A 21.5 inch touch monitor stands in a portal frame on top of a driverless truck. We need the part that holds it between the posts. These are 50 mm square steel tubes, 610 mm apart inside. The monitor is 604 mm wide, 386 mm high and 48 mm deep, weighs 7.2 kg, and has four M4 threads, 10 mm deep, on a 100 mm square at the centre of its back. It should sit about flush with the posts' rear faces and hide its mount from the user. Staff press on the glass; assume a careless shove of 200 N at the middle. The truck works indoors. Quantity: 150 a year.

The posts are 610 mm apart and the monitor fills almost all of that, so the mount has to lie behind it. A flat sheet welded between the posts is the simplest bridge, and it also braces the frame against racking.

I use 3 mm S235, laser-cut to 610 × 376 mm. The width fits the gap between the tubes. The height is 10 mm less than the monitor's, so the sheet stays hidden by 5 mm above and below.

A 200 N shove at the middle gives 30.5 N m over the span, or 54 MPa in the sheet alone, before the monitor's case adds any stiffness. Four 4.5 mm holes on the 100 mm square take M4 × 10 screws from behind, which leaves 7 mm in the monitor's threads. No bends or brackets are needed.

The model, in FreeCAD:

```python
"""Screen plate."""

import FreeCAD as App
import Part
from FreeCAD import Vector


def grid(xs, ys):
    return [(x, y) for x in xs for y in ys]


def both(v):
    return (-v, v)


CLEAR = {3: 3.4, 4: 4.5, 5: 5.5, 6: 6.6, 8: 9, 10: 11, 12: 13.5, 16: 17.5, 20: 22}
TUBE = 50
FRAME_Y = 330
SCREEN = (604, 386, 48)
SCREEN_PLATE_T = 3
VESA = grid(both(50), both(50))  # VESA 100, M4


def holes(d, points):
    return [Part.makeCylinder(d / 2, SCREEN_PLATE_T + 2, Vector(x, y, -1)) for x, y in points]


length = 2 * FRAME_Y - TUBE
width = SCREEN[1] - 10
plate = Part.makeBox(length, width, SCREEN_PLATE_T, Vector(-length / 2, -width / 2, 0))
plate = plate.cut(holes(CLEAR[4], VESA))

result = plate
Part.show(result)
```
